- The bar of a capo that crosses the fretboard and carries six string pads on a rubber strip.
- Datum: the bar's middle line at the capo's centre plane; "in" means toward the neck.
- Strings: their tops lie on a 254 mm radius, 5 mm in from the middle line. Spacing 7.6 mm.
- Hinge: 1.6 mm pin, 26.4 mm to one side and 1.35 mm in, in a fork 1.7 mm wide, whose floor is 4.6 mm in. The bar turns on it, and its end must clear that floor.
- Latch: on the other side, a ring 1.4 mm thick with a slot 3.52 x 1.62 mm. Its inner face sits 27.8 mm out, its slot centred 0.37 mm in. It must be fixed for good, and a finger needs something beyond it to pull.
- The latch fork is also 1.7 mm wide; its floor is 3.9 mm in.
- Pads are threaded on from the hinge end.
- Load: 53 N over six strings; 200 N when overtightened, with no permanent bend.
- Quantity: 20,000 a year.

Stiffness decides the section, because a sagging bar lets the middle strings buzz. C45 strip 1.5 mm thick stands on edge, 4.7 mm deep. It sags about 0.04 mm at 53 N; laid flat, the same strip would sag ten times as much. At 200 N the middle sees 1,500 N mm / 5.5 mm³ = 272 MPa, below C45's yield of about 340 MPa.

The strip's thickness also suits the forks, with play left after plating. The curve, 259 mm at the middle line, is concentric with the strings, so identical pads fit everywhere. All of this is a flat outline: one blanking stroke, plus a drilled 1.65 mm pivot hole that turns freely on the pin.

The latch end runs straight and narrows to a 3.4 mm tip, which leaves a shoulder for the ring to stop against. A chisel then raises a burr 0.25 mm high on each face to lock it. The tip runs on 3.8 mm past the ring as a finger pull.

The model, in OpenSCAD:

```openscad
// String bar. As staked: on each face a chisel has raised a burr against the ring.

$fn = 96;

INSIDE = 50;  // the neck, both liners and room for the squeeze
ARM_T = 2.8;
ARM_X = (INSIDE + ARM_T) / 2;
FRET_R = 254;  // the pads' string faces lie on the fretboard's radius, 10 in
BAR_T = 1.5;
BAR_W = 4.7;
BAR_CORNER = 1;
TIP_W = 3.4;
TIP_L = 5.2;
TIP_R = 2.2;
STRAIGHT_X = -23;  // the latch end runs straight from here
PIVOT_D = 1.65;
RING_T = 1.4;
// burrs that hold the ring against the bar's shoulder
STAKE_W = 2.4;
STAKE_L = 0.35;
STAKE_H = 0.25;
PAD_L = 8.8;
HOLLOW_DEEP = 0.6;
PAD_BACK = 0.85;
PAD_FACE = PAD_L - HOLLOW_DEEP - PAD_BACK - BAR_W / 2;  // from the bar's middle to the string
BAR_R = FRET_R + PAD_FACE;
PIN_ANGLE = asin(ARM_X / BAR_R);
STRAIGHT_ANGLE = asin(STRAIGHT_X / BAR_R);
RING_X = -ARM_X - ARM_T / 2;

ARC_STEPS = 64;
EPS = 0.01;

// The place on the bar's middle line, or so far above it, so many degrees from its centre.
function on_bar(angle, rise = 0) =
    let (r = BAR_R - rise)
    [r * sin(angle), BAR_R - r * cos(angle)];

// Points of a rounded corner, counterclockwise.
function corner(centre, r, from, to) =
    let (steps = $fn / 4)
    [for (i = [0:steps])
        let (a = from + (to - from) * i / steps)
        centre + r * [cos(a), sin(a)]];

TIP_Y = on_bar(STRAIGHT_ANGLE)[1] + (TIP_W - BAR_W) / 2;

// The bar's blank: an arc on edge, with a straight end that narrows to a tip where the ring sits.
module bar_blank() {
    hinge_end = PIN_ANGLE + BAR_W / 2 / BAR_R * 180 / PI;
    corner_rise = BAR_W / 2 - BAR_CORNER;
    outer_end = hinge_end - asin(BAR_CORNER / (BAR_R + corner_rise));
    inner_end = hinge_end - asin(BAR_CORNER / (BAR_R - corner_rise));
    tip_x = RING_X - TIP_L;
    tip_bottom = on_bar(STRAIGHT_ANGLE, -BAR_W / 2)[1];
    tip_top = tip_bottom + TIP_W;

    outer = [for (i = [0:ARC_STEPS - 1])
        on_bar(STRAIGHT_ANGLE + (outer_end - STRAIGHT_ANGLE) * i / ARC_STEPS, -BAR_W / 2)];
    inner = [for (i = [1:ARC_STEPS])
        on_bar(inner_end + (STRAIGHT_ANGLE - inner_end) * i / ARC_STEPS, BAR_W / 2)];

    translate([0, 0, -BAR_T / 2])
        linear_extrude(BAR_T)
            difference() {
                polygon(concat(
                    outer,
                    corner(on_bar(outer_end, -corner_rise), BAR_CORNER, outer_end - 90, hinge_end),
                    corner(on_bar(inner_end, corner_rise), BAR_CORNER, hinge_end, inner_end + 90),
                    inner,
                    [[RING_X, on_bar(STRAIGHT_ANGLE, BAR_W / 2)[1]], [RING_X, tip_top]],
                    corner([tip_x + TIP_R, tip_top - TIP_R], TIP_R, 90, 180),
                    corner([tip_x + BAR_CORNER, tip_bottom + BAR_CORNER], BAR_CORNER, 180, 270)
                ));
                translate(on_bar(PIN_ANGLE))
                    circle(d = PIVOT_D);
            }
}

// A wedge across the tip's upper face, from the ring's outer side.
module stake(foot, rise) {
    root = BAR_T / 2 - sign(rise) * EPS;
    translate([RING_X - RING_T, TIP_Y + STAKE_W / 2, 0])
        rotate([90, 0, 0])
            linear_extrude(STAKE_W)
                polygon([
                    [foot, root],
                    [foot, BAR_T / 2 + rise],
                    [foot - STAKE_L, BAR_T / 2],
                    [foot - STAKE_L, root]
                ]);
}

module both_faces() {
    children();
    mirror([0, 0, 1]) children();
}

module burr() stake(0, STAKE_H);
module groove() stake(-STAKE_L, -STAKE_H);

difference() {
    union() {
        bar_blank();
        both_faces() burr();
    }
    both_faces() groove();
}
```
